Rain and hose splashes must stay out of the joint between the two halves of a garden robot's housing, which is opened now and then for repair. The lower half has a groove 5 mm wide and 4 mm deep, whose centre line is a rounded rectangle of 481 x 253 mm with corner radii of 36.5 mm at the front and 28.5 mm at the rear; a 2 mm wide tongue on the upper half reaches 1.2 mm into it when the faces meet. Screws up to 128 mm apart pull the halves together, and 30,000 seals are needed a year.

With the housing shut, 4 - 1.2 = 2.8 mm is left under the tongue. A ring 3.6 mm high is pressed by 0.8 mm, or 22%. That leaves some squeeze where the cover bows between screws.

Rubber changes its shape but not its volume, so it needs somewhere to go. At 4 mm wide the section is 14.4 mm², and the groove less the tongue has 17.6 mm². The seal fills about 82% and never stops the faces from meeting.

Silicone keeps its spring through outdoor heat and frost, and can be used again after a repair. The ring is pressed to its rounded outline, so it has no joint to leak and drops into the groove without stretching. The mould parts round the middle of its height, which keeps the flash off both sealing faces.

The part in FreeCAD (millimetres):

```python
"""Rim gasket."""

import FreeCAD as App
import Part
from FreeCAD import Vector

TUB_PLAN = [(-372, 124, 34), (104, 124, 26)]
GROOVE_W = 5
GASKET_W = 4
GASKET_H = 3.6


def block(inset):
    """The tub plan as a solid of the gasket's height, moved inward by inset."""
    (x0, y, r0), (x1, _, r1) = TUB_PLAN
    x0, x1, y = x0 + inset, x1 - inset, y - inset
    solid = Part.makeBox(x1 - x0, 2 * y, GASKET_H, Vector(x0, -y, 0))
    for x, r in ((x0, r0 - inset), (x1, r1 - inset)):
        corners = [e for e in solid.Edges
                   if e.BoundBox.ZLength > GASKET_H / 2 and abs(e.CenterOfMass.x - x) < 0.01]
        solid = solid.makeFillet(r, corners)
    return solid


middle = -GROOVE_W / 2
gasket = block(middle - GASKET_W / 2).cut(block(middle + GASKET_W / 2))

result = gasket
Part.show(result)
```
